- Purpose: seat the coil of a sprung wire arm outside a tin can, and pass its clamping force to a bar inside.
- Datum: the bar's flat outer face, 15 mm wide. The can's outer surface lies 4.75 mm further out and has a 12.5 mm round hole.
- The coil: 12.25 mm outside radius, horizontal axis, 2.5 mm wire. It must stay clear of the can.
- Its two middle turns, 2.9 mm either side of centre, are clamped. The next turns, 8.7 mm from centre, must stay free.
- An M3 bolt passes through the centre from the bar and is tightened to 1 N·m, about 1.7 kN.
- The coil must not slip under 2.3 N·m about its own axis.
- Indoor use; two a year.

The saddle is a short post in compression, so plain 12 mm aluminium bar is enough: 1,700 N over about 104 mm² is 16 MPa. It is sawn 10 mm long, and one groove is milled across the end.

The 12 mm diameter passes the wall's hole with 0.25 mm all round. It covers both middle turns and ends about 1.4 mm short of the wire of the outer ones, so these stay free to flex.

The groove has the coil's own radius, 12.25 mm, and leaves 8 mm of metal at its bottom. That holds the coil 3.25 mm outside the can. With friction of 0.15, the groove alone resists 0.15 × 1,700 × 0.01225 = 3.1 N·m, above the 2.3 N·m needed.

A 3.4 mm hole clears the bolt.

The part in CadQuery (millimetres):

```python
"""Coil saddle. Stands on the backing strip, through the wall, and cradles the coil, whose axis runs along Y."""

import math
import cadquery as cq

M3_HOLE = 3.4
SADDLE_D = 12
SADDLE_T = 8
ARM_WIRE = 2.5
COIL_R = 11
COIL_OUTER_R = COIL_R + ARM_WIRE / 2
SADDLE_H = math.ceil(2 * (SADDLE_T + COIL_OUTER_R - math.sqrt(COIL_OUTER_R**2 - (SADDLE_D / 2) ** 2))) / 2

coil = (
    cq.Workplane("XZ", origin=(0, 0, SADDLE_T + COIL_OUTER_R))
    .circle(COIL_OUTER_R)
    .extrude(SADDLE_D, both=True)
)

result = (
    cq.Workplane("XY")
    .circle(SADDLE_D / 2)
    .circle(M3_HOLE / 2)
    .extrude(SADDLE_H)
    .cut(coil)
)
```
